A locking pin for the release lever of a dividing head, pulled by hand and returned by a spring. Distances run outward from the cover's face.
- Cover: 4 mm thick with iron behind; locking holes of 6 and 7 mm.
- Lever: inner face at 16 mm. A 12 mm bore runs from there to 31 mm, then an 8 mm hole to the outer face at 34 mm.
- Spring: 9.4 mm inside, 11 mm outside, 10.5 mm long when locked. It seats on the bore's floor and must not be squeezed below 6 mm.
- Grip: M6 thread 12 mm deep; it rests on the lever's outer face when locked.
- Side load from the lever: 35 N at the cover.
- Must clear the cover fully when pulled, with oily hands and iron dust about.
- 200 a year.

All its faces are round and on one axis, so the pin is turned from C45 bar in a row of steps.

The tip is 5.8 mm and enters the cover by 3.5 mm, half a millimetre short of the iron behind. Pulling 4.5 mm brings it 1 mm clear of the cover. At that point a 9 mm shoulder, which passes inside the spring, meets the floor of the lever's bore and leaves the spring its 6 mm.

An 11.95 mm collar runs in the bore and a 7.95 mm neck in the outer hole, so the pin is guided at both faces of the lever and does not tip. The collar also seats the spring.

Between cover and lever the stem is 8 mm thick. The side load acts about 17.8 mm from the collar, which gives 35 × 17.8/50 = 12 MPa, low for this steel. The M6 end has a 4.7 mm relief at its root, so the grip screws down flat on the shoulder.

The model, in CadQuery:

```python
"""Plunger. z runs outward along its axis from the middle of the head; the cover's face is at z = 122."""

import cadquery as cq

HEAD_W = 244
COVER_T = 4
SEAT_W = HEAD_W / 2 - COVER_T
LEVER_W = 138
LEVER_T = 18
PLUNGER_D, PLUNGER_NECK, SPRING_BORE, SPRING_DEEP, SPRING_L, PULL = 6, 8, 12, 15, 10.5, 4.5


def turned(d, z, top):
    """A round piece of diameter d, from z up to top."""
    return cq.Workplane("XY", origin=(0, 0, z)).circle(d / 2).extrude(top - z)


def groove(d, z, width):
    """A groove turned down to d, from z on."""
    return cq.Workplane("XY", origin=(0, 0, z)).circle(d / 2 + 10).circle(d / 2).extrude(width)


SPRING_W = LEVER_W + SPRING_DEEP - SPRING_L
GRIP_W = LEVER_W + LEVER_T
PLUNGER_RELIEF = (4.7, GRIP_W, 2)

a, collar, neck, stop = SEAT_W + COVER_T + 0.5, SPRING_BORE - 0.05, PLUNGER_NECK - 0.05, LEVER_W + SPRING_DEEP - PULL

result = (
    turned(PLUNGER_D - 0.2, SEAT_W + 0.5, a).faces("<Z").edges().chamfer(0.5)
    .union(turned(8, a, LEVER_W).faces("<Z").edges().chamfer(0.5))
    .union(turned(collar, LEVER_W, SPRING_W).edges("%CIRCLE").chamfer(0.3))
    .union(turned(9, SPRING_W, stop))
    .union(turned(neck, stop, GRIP_W).faces(">Z").edges().chamfer(0.3))
    .union(turned(6, GRIP_W, GRIP_W + 10).faces(">Z").edges().chamfer(0.5))
    .cut(groove(*PLUNGER_RELIEF))
)
```
